This part carries the 15 mm profile rail of a vertical robot slide. The rail is 450 mm long with M4 screws at 60 mm pitch. Heights are from the part's lower end: a bracket holds it from behind at 230 and 250 mm, and ball screw supports are fixed at 10 and 401, all with pairs of M5 screws 35 mm apart about the rail's centre line. It takes a cable arm (two M4, 35 apart, at 446), a board (two M3, 40 apart, at 330), an M5 x 0.5 switch at 423, 21.5 off that line, a chain bracket on top (two M4, 10 apart, their middle 4.5 off that line on the switch's side) and a guard on the edge away from the switch (M3 at 30 and 110). Where it passes the carriage there is 12.5 mm behind the rail's base and 62 mm of width. Up to 27 N m bends it at the bracket's lower edge. Yearly need: 40.

The carriage opening leaves 12.5 mm, so I take 12 mm flat bar. At the bracket's edge, less one rail thread, the section is (53 − 4) × 12² / 6 = 1,176 mm³, and 27 N m gives 23 N/mm². Strength is ample. Stiffness is less so, and the steel rail screwed along the face supplies much of it.

The width is 53 mm. The M5 threads at ±17.5 mm then clear the rail and keep 6.5 mm of metal outside them. The length is 460 mm, the rail plus 5 mm at each end.

Precision flat bar is already flat enough to carry the rail, so its faces stay as they come. 53 mm is no stock width: 60 mm bar is sawn to length and milled to width along one edge, then drilled, tapped and anodised. Nearly all threads go straight through from one face, which suits a single drilling set-up. Two blind M4 threads in the top end and two M3 in one edge are left for a cable bracket and a guard.

The part in build123d (millimetres):

```python
"""Mast. z = 0 is its lower end. x and y are measured from the robot tool's axis: the face that carries the rail lies at x = 78, the rail's centre line at y = -34.5.
Constants above 1000 are heights from the floor, where the lower end stands at 1530."""

from build123d import *

RAIL_PITCH = 60
GUIDE_H = 28
X_BEAM_Z = 1858
END_T = 12
END_Z = X_BEAM_Z - GUIDE_H - END_T
Y_BEAM_H = 40
Y_BEAM_Z = END_Z - Y_BEAM_H
CARRIAGE_T = 12
CARRIAGE_Z = Y_BEAM_Z - GUIDE_H - CARRIAGE_T
SLIDE_X = (40, 50)
MAST_X, MAST_Y, MAST_Z = (SLIDE_X[1] + GUIDE_H, SLIDE_X[1] + GUIDE_H + 12), (-61, -8), (1530, 1990)
MAST_MID = -34.5
MAST_BOLTS = (-52, -17)
GUARD_SCREWS = (1560, 1640)
Z_RAIL = 450
BRACKET_BOLTS = (10, 30)
FOOT_H = 20
TOP_Z = 1920
TOP_H = 22
Z_SWITCH = (-13, 1953)
JUNCTION_PITCH = 40
MAST_BOARD_Z = 1860
CHAIN_ARM_SCREW_Z = 1976
LOOP_ARM_SCREWS = [(MAST_X[0] + 6, y) for y in (-35, -25)]
RIGHT, LEFT, BACK, FRONT, UP, DOWN = (Vector(v) for v in ((1, 0, 0), (-1, 0, 0), (0, 1, 0), (0, -1, 0), (0, 0, 1), (0, 0, -1)))
STANDING = (Align.CENTER, Align.CENTER, Align.MIN)
CUT = Mode.SUBTRACT
THREADS = {2: (0.4, 2.4, 4.4), 3: (0.5, 3.4, 6.5), 4: (0.7, 4.5, 8), 5: (0.8, 5.5, 10), 6: (1, 6.6, 11), 12: (1.75, 13.5, 20)}  # pitch, clearance hole, counterbore


def at(origin=(0, 0, 0), z=UP, x=None):
    """A place whose z axis points along z."""
    return Location(Plane(origin, x_dir=x or (BACK if abs(z.X) > 0.9 else RIGHT), z_dir=z))


def span(size, middle=0):
    return middle - size / 2, middle + size / 2


def mean(pair):
    return (pair[0] + pair[1]) / 2


def size_of(pair):
    return pair[1] - pair[0]


def row(count, pitch, middle=0):
    return [middle + (k - (count - 1) / 2) * pitch for k in range(count)]


def level(points, z):
    return [(x, y, z) for x, y in points]


def block(x, y, z, mode=Mode.ADD):
    with Locations((mean(x), mean(y), mean(z))):
        Box(abs(size_of(x)), abs(size_of(y)), abs(size_of(z)), mode=mode)


def rods(points, way, d, length, mode=Mode.ADD):
    with Locations(*[at(p, way) for p in points]):
        Cylinder(d / 2, length, align=STANDING, mode=mode)


def drill(points, way, d, depth):
    rods(points, way, d, depth, CUT)


def tap_blind(points, way, m, depth):
    """The thread, and the core hole three pitches deeper."""
    drill(points, way, m, depth)
    drill(points, way, m - THREADS[m][0], depth + 3 * THREADS[m][0])


def rail_holes(length, middle=0):
    return row(int((length - 12) // RAIL_PITCH) + 1, RAIL_PITCH, middle)


MAST_BOLT_Z = (MAST_Z[0] + FOOT_H / 2, *[CARRIAGE_Z + CARRIAGE_T + z for z in BRACKET_BOLTS], TOP_Z + TOP_H / 2)

thick, foot = size_of(MAST_X), MAST_Z[0]
with BuildPart() as part:
    block(MAST_X, MAST_Y, (0, size_of(MAST_Z)))
    drill([(MAST_X[0], MAST_MID, z - foot) for z in rail_holes(Z_RAIL, mean(MAST_Z))], RIGHT, 4, thick)
    drill([(MAST_X[0], y, z - foot) for y in MAST_BOLTS for z in MAST_BOLT_Z], RIGHT, 5, thick)
    drill([(MAST_X[0], y, MAST_BOARD_Z - foot) for y in span(JUNCTION_PITCH, MAST_MID)], RIGHT, 3, thick)
    drill([(MAST_X[0], y, CHAIN_ARM_SCREW_Z - foot) for y in MAST_BOLTS], RIGHT, 4, thick)
    tap_blind(level(LOOP_ARM_SCREWS, size_of(MAST_Z)), DOWN, 4, 10)
    drill([(MAST_X[0], Z_SWITCH[0], Z_SWITCH[1] - foot)], RIGHT, 5, thick)  # M5 x 0.5, for the home switch that the slide's top edge passes
    tap_blind([(mean(MAST_X), MAST_Y[0], z - foot) for z in GUARD_SCREWS], BACK, 3, 8)

result = part.part
```
